At its outer end, the flat pocket of a vacuum gate valve has to deepen toward the pump side to house the pivot of the gate's lever. Design the shell round that space.

With the port's axis and the pocket's mid-plane as datums, it reaches from the drive wall, at 586 mm, to 676 mm. The last 5 mm sit in the bonnet flange's socket, which is cut to suit. In the mid-plane its edges meet the 5 mm thick legs of the front shell, 414 mm apart over their outsides, in a seam that must be vacuum tight.

The pivot bracket inside reaches 105 mm behind the mid-plane. Nothing may stand more than 159 mm behind it. A lifting pad straddles the seam on the upper edge at 595 mm, with up to 1 kN.

Outside is 1 bar; bakes reach 150 °C. Quantity: 120 a year.

Pressure hardly troubles this shell, because drive wall and bonnet flange hold it along both edges, only 85 mm apart. The 5 mm wall sees 0.1 x 85² / (2 x 5²) = 14 MPa, so it needs no rib or band. The seam decides the thickness: its legs meet legs of 5 mm, and equal edges give a flush butt joint that can be fused right through.

One laser-cut sheet of 304L is folded twice into a channel 414 mm wide and 111 mm deep. The bends, 6 mm inside, keep welds out of the two rear corners. Milling the same shape from a block would turn nearly all of it into chips.

The inside is 106 mm deep, which leaves 1 mm behind the pivot bracket. Pressure takes almost none of it, as so short a span bows by only 0.1 x 85⁴ / (384 x 200,000 x 10.4) = 0.007 mm. Folding and welding can take far more, so the depth is gauged after welding: the inside must lie at least 105.5 mm behind the mid-plane before the bracket goes in.

The part in OpenSCAD (millimetres):

```openscad
// Hood.

$fn = 96;

BODY_W = 414;
WALL = 5;
BEND_R = 6;
HOOD_DEPTH = 111;
BONNET_X = -671;
SOCKET = 5;
PIVOT_X = -640;
DRIVE_WALL_X = 50;
BOSS_H = 4;
WEB_X = PIVOT_X + DRIVE_WALL_X + BOSS_H;

eps = 0.1;

module rounded_rectangle(width, height, r) {
    offset(r = r)
        square([width - 2 * r, height - 2 * r], center = true);
}

// A length of the pocket between two X, from the valve's middle plane up to those depths.
module channel(start, end, outside, inside) {
    translate([start, 0, 0])
        rotate([90, 0, 90])
            linear_extrude(height = end - start)
                difference() {
                    rounded_rectangle(BODY_W, 2 * outside, BEND_R + WALL);
                    rounded_rectangle(BODY_W - 2 * WALL, 2 * inside, BEND_R);
                    translate([-BODY_W / 2 - eps, -outside - eps])
                        square([BODY_W + 2 * eps, outside + eps]);
                }
}

// The pocket's deep end, which fills the bonnet flange and houses the lever's pivot
channel(BONNET_X - SOCKET, WEB_X, HOOD_DEPTH, HOOD_DEPTH - WALL);
```
